An optical encoder disc has to be mounted on the tail of a robot joint's motor shaft. Take the rear face of the joint's brake as zero, rearward positive.

- Shaft: 41.96 across from a step at −8.5 to its end at 6.5. A shim, 0.5 thick as a rule and chosen from 0 to 1, lies on the step.
- Disc: bore 54.04, 0.6 thick, bonded on. Its front face belongs at 6, and the shim sets it.
- The brake's bore round the shaft is 60 across. Lining dust comes out of it and must be kept from the disc.
- The brake's own hub ends at −9.
- A fixed cover starts at 8.
- Speed 3,430 rpm, with quick reversals.
- The hub must come off again for a new shim. Once the shaft is in the joint, a key can reach it only from the side, behind the brake's face.

Quantity: 400 a year.

The part spins and reverses, so I make it light: aluminium 6061-T6, turned from tube, 15 mm long.

Its front face stops on the shim at −8, and the disc's seat is 14 mm behind that, at 6. Changing the shim moves the disc without any rework of the hub. The disc is centred on a spigot 54 mm across and 1 mm long, which gives the adhesive 0.02 mm all round. The hub ends at 7, 1 mm short of the cover.

The body is 59 mm across and reaches 8 mm into the brake's 60 mm bore. That leaves a long gap of only 0.5 mm, which holds back most of the lining's dust without a rubbing seal.

A single M3 set screw holds the hub, so it can be taken off again. It sits at 3, between the brake's face and the disc, where a key reaches it from the side. The wall there is 8.5 mm thick, enough for the thread, and the screw disappears inside.

CAD program (CadQuery, mm):

```python
"""Medium disc hub. The shaft's axis is z; the brake's rear face lies at z = -54, and rearward is -z."""

import cadquery as cq

SHIM = 0.5  # in front of the disc's hub; chosen from 0 to 1 in steps of 0.1 with a feeler gauge in the encoder's read head
DISC_GAP = 6
HUB_WALL = 4.5

# axes 3 and 4, on a size 32 strain wave gear
wall = 7
shaft_r = 25
end_r = 21
stack, winding = 16, 5.5
brake = 18

stack_top = -wall - 1 - winding
frame_end = stack_top - stack - winding - 1
core = frame_end - brake  # the back of the brake
brake_hub = frame_end - brake / 2
disc_hub = brake_hub - 0.5
set_screw_z = core - DISC_GAP / 2

c, seat, top = 0.3, core - DISC_GAP, disc_hub - SHIM
hub_r = shaft_r + HUB_WALL

hub = (
    cq.Workplane("XZ")
    .polyline([
        (end_r + c, top), (hub_r, top), (hub_r, seat), (shaft_r + 2, seat), (shaft_r + 2, seat - 1),
        (end_r, seat - 1), (end_r, top - c)])
    .close()
    .revolve(360, (0, 0, 0), (0, 1, 0))
)

set_screw = (
    cq.Workplane("YZ", origin=(end_r - 1, 0, set_screw_z))
    .circle(1.5)
    .extrude(hub_r - end_r + 2)
)

result = hub.cut(set_screw)
```
